Design the spindle that joins gear, bearings and propeller in a toy quadcopter. All heights are from its lower end.

1. Gear hub: 1.95 mm plastic bore, from 0 to 6.0 mm, pressed on.
2. Ball bearings: 2.0 mm bores, at 6.0 to 8.5 mm and 21.0 to 23.5 mm. The shaft must push through both by hand.
3. Propeller hub: bore from 26.8 mm up to 44.5 mm, tapered from 2.3 mm to 2.04 mm, which it keeps above 39.5 mm, with two flats 1.56 mm apart above 40.0 mm. An M1.2 × 0.25 screw crosses it at 42.5 mm, square to the flats, and carries the lift.
4. Load: 7 mN m and 0.6 N of lift at 6,100 rpm.
5. Damp grass and bare hands; no plating that could flake into the bearings.
6. 400,000 a year.

The bearings set the diameter at 2.0 mm. Strength does not: 7 mN m gives 16 × 7/(π × 2³) = 4.5 MPa in torsion on the round section. Stainless steel 304 needs no coating against damp.

One diameter runs the full 44.5 mm, so the shaft can be ground centreless as the last step. That removes burrs which would scratch the bearings, and gives the same size for the gear's press fit and the push fit in the bearings.

At 400,000 a year the blank is cut from wire and its two flats are formed in the header, without milling. They are 1.5 mm apart over the top 4.5 mm. They turn the propeller, and their shoulders set its height so that the M1.2 hole lines up. The hole leaves 0.4 mm of steel to each side at the middle of the shaft, but only 0.06 mm at the flats, so it must be drilled on centre. The section left is 0.9 mm² in all, enough for 0.6 N: 0.6/0.9 = 0.7 MPa. Both ends have 0.2 mm chamfers to enter bores cleanly.

CAD program (CadQuery, mm):

```python
"""Rotor shaft. Its lower end lies at z = 22.5."""

import cadquery as cq

SHAFT_D = 2
SHAFT_Z = 22.5
SHAFT_TOP = 67
FLATS_Z, FLATS_W = 62.5, 1.5
CROSS_Z = 65
CROSS_D = 1.2


def beside_flats(play=0.0):
    """What the shaft's two flats leave free."""
    return (
        cq.Workplane("XY", origin=(0, 0, FLATS_Z))
        .rarray(1, FLATS_W + 2 * play + 2, 1, 2)
        .rect(4, 2)
        .extrude(SHAFT_TOP - FLATS_Z)
    )


shaft = (
    cq.Workplane("XY", origin=(0, 0, SHAFT_Z))
    .circle(SHAFT_D / 2)
    .extrude(SHAFT_TOP - SHAFT_Z)
    .edges("%CIRCLE")
    .chamfer(0.2)
    .cut(beside_flats())
)
cross_hole = (
    cq.Workplane("XZ", origin=(0, 0, CROSS_Z))
    .circle(CROSS_D / 2)
    .extrude(SHAFT_D, both=True)
)

result = shaft.cut(cross_hole)
```
